One blower serves two tanks, and a swinging arm in the air box below them shuts whichever outlet is idle. Both outlets are 84 mm from the arm's upright pivot and 62 degrees apart, with seats 30 mm in bore and 35 outside, facing down. A foam disc, 38 × 3 mm, will lie on the arm's upper face and must be squeezed by a third. The box's floor is 27.8 mm below the seats. The blower draws through a 35 mm inlet in this floor, centred 75 mm from the pivot, between the outlets. Through an 11.2 mm hole in the floor comes a servo's 25-tooth shaft, 5.9 mm across with an M3 thread and teeth 4 mm long, ending 26.8 mm below the seats; the servo's case lies 31.8 mm below them, and it gives 0.8 N m. Vacuum of 16 kPa in the box pulls the arm away from its seat. Moist, dusty air; 3,000 a year.

The pull on the shut outlet is 0.016 × 702 = 11 N, 84 mm from the pivot. Left to the servo shaft, that would bend it with 0.94 N m and open the seal. So a foot under the disc's outer part stands on the box's floor and takes the load there; it swings past the blower's inlet 3 mm outside its edge.

The arm's upper face lies 2 mm below the seats, which squeezes the 3 mm foam by the third required. The arm is 2.6 mm thick and 14 wide, with a rib beneath, and widens to a 38 mm disc under the foam. A hub reaches down to the servo with the 25 teeth moulded in; the M3 screw sits down a well inside it.

If the foam presses with 10 N and friction is 0.3 at disc and foot, turning takes 10 × 0.3 × (0.084 + 0.097) = 0.54 N m, provided the blower is stopped first. Glass-filled nylon gives the stiffness and firm teeth.

The model, in build123d:

```python
"""Vane. Shuts the outlet of the tank that isn't in use; its foot bears the vacuum on the air box's floor.

The origin lies on the pivot, level with the arm's upper face, 2 below the seats; x runs out along the arm, z up.
The constants give places and heights in the whole machine.
"""

import math
from build123d import *

WALL = 3
DRAFT = 1
RIB_COVE = WALL / 4
SHEET = 2.28
FLOOR = 121
PILLAR_L = 110
SHELF_Z = FLOOR + PILLAR_L
WELL_Z = SHELF_Z + SHEET
DRY_OUT = (-80, -112)
FAN_TOP = 201
PORT_SEAT = 1.5  # the outlets' seats stand so far below the underside of the tub that holds the tanks
VANE = (-8, -69)
VANE_R = 19
VANE_Z = WELL_Z - PORT_SEAT - 2
SPLINE_TOP, HORN_T = 4, 2.5
X, Y, Z = Vector(1, 0, 0), Vector(0, 1, 0), Vector(0, 0, 1)


def tan(angle):
    return math.tan(math.radians(angle))


def span(middle, size):
    return middle - size / 2, middle + size / 2


def level(axis, at):
    return {"x": Plane.YZ.offset(at), "y": Plane.XZ.offset(-at), "z": Plane.XY.offset(at)}[axis]


def rect(u, v):
    return [(u[0], v[0]), (u[1], v[0]), (u[1], v[1]), (u[0], v[1])]


def outline(points, r=0, inset=0):
    """A polygon with rounded corners (a third number is that corner's own radius), drawn inset all round."""
    spots = [Vector(p[0], p[1]) for p in points]
    hand = math.copysign(1, sum(a.cross(b).Z for a, b in zip(spots, spots[1:] + spots[:1])))
    corners = []
    for k, spot in enumerate(spots):
        a, b = (spot - spots[k - 1]).normalized(), (spots[(k + 1) % len(spots)] - spot).normalized()
        spot += Z.cross(a + b) * (hand * inset / (1 + a.dot(b)))
        radius, turn = points[k][2] if len(points[k]) > 2 else r, math.atan2(a.cross(b).Z, a.dot(b))
        if radius:
            radius = max(radius - inset * hand * math.copysign(1, turn), 0.5)
            leg = radius * abs(math.tan(turn / 2))
            corners.append((spot - a * leg, spot + (b - a).normalized() * (radius / math.cos(turn / 2) - radius), spot + b * leg))
        else:
            corners.append((spot,))
    with BuildSketch() as sketch:
        with BuildLine():
            for before, corner in zip(corners[-1:] + corners, corners):
                if (corner[0] - before[-1]).length > 1e-6:
                    Line(before[-1], corner[0])
                if len(corner) == 3:
                    ThreePointArc(*corner)
        make_face()
    return sketch.face()


def raised(face, axis, start, end, draft=0):
    """A sketch extruded along an axis."""
    way = {"x": X, "y": Y, "z": Z}[axis] * (end - start)
    face = level(axis, start) * face
    face = face if face.normal_at().dot(way) > 0 else -face
    return Solid.extrude_taper(face, way, draft) if draft else Solid.extrude(face, way)


def prism(axis, points, start, end, r=0, draft=0, inset=0):
    return raised(outline(points, r, inset), axis, start, end, draft)


def block(x, y, z, axis="z", r=0, draft=0, inset=0):
    u, v, w = {"x": (y, z, x), "y": (x, z, y), "z": (x, y, z)}[axis]
    return prism(axis, rect(u, v), *w, r, draft, inset)


def rod(axis, at, d, start, end, draft=0):
    """A round boss, pin or hole."""
    plane = Plane(level(axis, start).from_local_coords(at), z_dir={"x": X, "y": Y, "z": Z}[axis] * (end - start))
    length = abs(end - start)
    return Solid.make_cone(d / 2, d / 2 - length * tan(draft), length, plane) if draft else Solid.make_cylinder(d / 2, length, plane)


def put(*solids):
    add(list(solids), clean=False)


def cut(*solids):
    add(list(solids), mode=Mode.SUBTRACT, clean=False)


def holes(axis, spots, d, start, end, draft=0):
    cut(*[rod(axis, at, d, start, end, draft) for at in spots])


def floor_at(part, axis, at):
    """The largest flat face at a level."""
    return part.faces().filter_by(axis).filter_by_position(axis, at - 0.01, at + 0.01).sort_by(SortBy.AREA)[-1]


def roots(face):
    """The edges of all that stands within a face."""
    return [edge for wire in face.inner_wires() for edge in wire.edges()]


def spline_face(play=0):
    """The standard servo's 25 teeth."""
    return outline([tuple(Vector(2.95 - k % 2 * 0.25 + play, 0).rotate(Axis.Z, k * 7.2))[:2] for k in range(50)])


reach, foot, seat = math.dist(VANE, DRY_OUT), FAN_TOP - VANE_Z, FAN_TOP + SPLINE_TOP - VANE_Z
with BuildPart() as p:
    with BuildSketch():
        with Locations((reach / 2, 0)):
            SlotCenterToCenter(reach, 14)
        with Locations((reach, 0)):
            Circle(VANE_R)
    extrude(amount=-2.6)
    put(rod("z", (0, 0), 11.2, -2.6, foot, 0.6), block((4.4, reach), span(0, 2.2), (-2.6, -11), draft=DRAFT))
    put(block((reach + 11.4, reach + 14), span(0, 12), (-2.6, FAN_TOP + WALL - VANE_Z), r=1, draft=DRAFT))
    fillet(roots(floor_at(p.part, Axis.Z, -2.6)), RIB_COVE)
    cut(raised(spline_face(0.01), "z", foot, seat))
    holes("z", [(0, 0)], 6.6, 0, seat + HORN_T, 0.6)
    holes("z", [(0, 0)], 3.2, seat, seat + HORN_T)

result = p.part
```
